This part joins a rotor mast to a wing spar on a light model autogyro. Both are 2 mm carbon rods, cut to suit, and their axes meet at a right angle; take that corner as the datum. Along the spar, the foam wing has a half-round groove 3.1 mm wide, reaching 41 mm inboard. Along the mast, a wooden rib has a matching groove up to 15 mm above the corner, and above that there is free air. Inside the corner both are cut away: the foam has a notch 6 mm wide, reaching 8.5 mm inboard and 7 mm up, and the rib's groove goes right through the wood up to 7.5 mm above the corner. The rotor pulls up the mast with 2.5 N, and a knock of 1 N may strike it 144 mm above the corner, square to both rods. The joint is permanent. Twenty are needed a year.

Drilling or notching 2 mm carbon rods would split them, so they go inside a tube. Brass tube of 3 mm with a 0.45 mm wall fits the grooves and has a 2.1 mm bore, which leaves 0.1 mm for epoxy.

One bend of 6 mm centreline radius does the whole job. Measured from the corner, the legs are 40 and 24 mm, so the rods have 34 and 18 mm of straight bore. The play could tilt the mast by 0.1 / 18, or 0.3°, before the glue sets.

Just above the bend the knock gives 1 N × 138 mm = 138 N mm. The tube's section modulus is 2.0 mm³, so it sees 69 MPa without counting the rod inside. The same knock twists the long leg on the spar: 144 N mm over 214 mm³ of glued surface times radius is 0.7 MPa in the epoxy, even with no help from the grooves.

The part in CadQuery (millimetres):

```python
"""Mast elbow."""

import cadquery as cq

ELBOW_D, ELBOW_WALL, ELBOW_R, ELBOW_LEG, ELBOW_H = 3, 0.45, 6, 40, 24  # joins a mast to the spar
radius = ELBOW_R
d = ELBOW_D
bore = ELBOW_D - 2 * ELBOW_WALL

path = (
    cq.Workplane("YZ")
    .moveTo(-ELBOW_LEG, 0)
    .lineTo(-radius, 0)
    .tangentArcPoint((0, radius), relative=False)
    .lineTo(0, ELBOW_H)
)

result = (
    cq.Workplane("ZX", origin=(0, -ELBOW_LEG, 0))
    .circle(d / 2)
    .circle(bore / 2)
    .sweep(path)
)
```
